The work table of a hand solder paste printer holds boards up to 300 x 200 mm on loose support pins, with spigots 3.92 mm across and 5 mm long that must find a place within 10 mm of any point under the board, and on locators and bars held by M4 screws. From its centre, x along and y across, it slides on 22 mm pads at x ±45 and ±165, y ±130; 8 mm upright pins rise 4 mm into it and shift it 5 mm either way, across at (-130, -110) and (130, -110) and along at (160, 0), and an M6 stud at (0, -130) pulls it down with 830 N. The squeegee presses 100 N and drags 50 N, paste must not reach the upright pins, alcohol is used for cleaning, the table may weigh 5.5 kg, and 600 are needed a year.

This plate is board support, slide and drive member in one, so its thickness is built up from what it must contain. Slots for the upright pins take 4.5 mm, pin holes above them 5.5 mm, and 2 mm stays between: 12 mm. The holes over the slots are therefore blind, and paste cannot fall into the drives.

It is milled from 6061-T6 and anodised. At 400 x 300 mm it weighs about 3.4 kg; in steel it would be 10 kg.

Holes lie at 9 x 10 mm pitch. In the columns at x 0, ±36, ±72, ±108, ±144 and ±180, those at y ±10, ±40, ±70, ±100 and ±130 are tapped M4 for locators and bars, save the blind ones, the stud's and three kept for support pins at (0, -40), (0, -10) and (0, 10); the rest are plain 4 mm, and one of these lies within 9.1 mm of any point under the board.

Each drive slot lies square to its pin's travel. It is 8.04 mm wide, so the pin has only 0.04 mm of play, and 34 mm long, so the table can still move the other way and skew. The stud has 11 mm of thread: 830 / (π × 6 × 11 / 2) = 8 MPa.

CAD program (CadQuery, mm):

```python
"""Table."""

import cadquery as cq
from math import dist

PLAY = 0.04  # of a drive pin in its slot, added to the slot
M6 = 6
BASE_W = 300
BASE_FRONT = 200
SHEET = 3
TABLE_L, TABLE_W, TABLE_T = 400, 300, 12
HOLE_D, HOLE_DX, HOLE_DY, COLUMNS, ROWS = 4, 9, 10, 41, 27
PAD_Y = 130
PIN_SPIGOT_L = 5
LOCK_AT = (0, -PAD_Y)
ADJUST_X = 130
TRAVEL = 5
RUNNER_PIN_AT = 31
RUNNER_IN = SHEET + 1 + TRAVEL
DRIVE_D = 8
DRIVE_SLOT_L = 26
DRIVE_SLOT_DEPTH = 4.5
DRIVE_IN = RUNNER_IN + RUNNER_PIN_AT
DRIVES = [  # x and y of each drive pin, and the heading of its travel
    (-ADJUST_X, DRIVE_IN - BASE_W / 2, 90), (ADJUST_X, DRIVE_IN - BASE_W / 2, 90), (BASE_FRONT - DRIVE_IN, 0, 0)]
GRID = [((i - COLUMNS // 2) * HOLE_DX, (j - ROWS // 2) * HOLE_DY) for i in range(COLUMNS) for j in range(ROWS)]
BLIND_R, BLIND_L = 21, PIN_SPIGOT_L + 0.5  # holes over the drives are blind, to keep paste out of them
BLIND = [at for at in GRID if any(dist(at, drive[:2]) < BLIND_R for drive in DRIVES)]
THROUGH = [at for at in GRID if at not in BLIND]


def make_table():
    outline = cq.Workplane().rect(TABLE_L, TABLE_W).val()
    holes = [
        cq.Wire.makeCircle((M6 if at == LOCK_AT else HOLE_D) / 2, cq.Vector(*at), cq.Vector(0, 0, 1))
        for at in THROUGH
    ]
    plate = cq.Solid.extrudeLinear(outline, holes, cq.Vector(0, 0, -TABLE_T))
    table = cq.Workplane(obj=plate).pushPoints(BLIND).circle(HOLE_D / 2).cutBlind(-BLIND_L)
    for x, y, heading in DRIVES:  # each slot lies square to its pin's travel
        slot = (
            cq.Workplane(origin=(x, y, -TABLE_T))
            .slot2D(DRIVE_SLOT_L + DRIVE_D + PLAY, DRIVE_D + PLAY, heading + 90)
            .extrude(DRIVE_SLOT_DEPTH)
        )
        table = table.cut(slot)
    band = 11 * HOLE_DY
    first, *rest = [
        table.intersect(cq.Workplane().box(2 * TABLE_L, band, 4 * TABLE_T).translate((0, y, 0)))
        for y in (-band, 0, band)
    ]
    for part in rest:
        first = first.union(part, clean=False)
    return first


result = make_table()
```
